A jack's release valve is turned by twisting the handle, through a small universal joint. Please design its middle piece.

From the joint's centre: both forks are 25 mm in diameter, with a 15.4 mm gap between prongs that are 10 mm wide, and their throats are 15 mm away. The lower fork holds a 4 mm dowel, 24 mm long, right across the joint. The upper fork holds two 4 mm stubs at right angles to it in the same plane, which reach in to 2.5 mm from the centre.

The joint bends up to 39 degrees one way and 21 the other as the handle is pumped, and it turns two turns at most, slowly. Allow 10 Nm from an impatient hand. It sits between the side plates with a smear of grease. One a jack, so 3,000 a year.

Slow turning and 10 Nm don't call for needle bearings or a forged spider. A small block with two crossing holes does the job.

It measures 15 × 15 × 10 mm. The 15 mm leaves 0.2 mm beside each prong, and the 10 mm matches the prongs' width. Its corners lie 9 mm from either pin's axis, so they clear the 15 mm throats at any bend.

Both holes are 4.1 mm, drilled right through at half thickness, so they meet in the centre and both axes share one plane. The long dowel passes through one; the stubs stop just short of it in the other. Each stub bears over 5 mm. At the full 39 degree bend, 10 Nm on the handle puts up to 10 / cos 39° = 12.9 Nm on the block: across 10 mm that is 1.29 kN, or 64 MPa on the hole. C45 takes that without hardening. The blank is cut from flat bar, drilled in a jig and blackened.

CAD program (OpenSCAD, mm):

```openscad
// Cross.

$fn = 96;

PRONG = 10;
CROSS = 15;
DOWEL = 4;

eps = 0.01;

module dowel_hole() {
    cylinder(d = DOWEL + 0.1, h = CROSS + 2 * eps, center = true);
}

difference() {
    cube([CROSS, CROSS, PRONG], center = true);

    rotate([0, 90, 0]) dowel_hole();
    rotate([90, 0, 0]) dowel_hole();
}
```
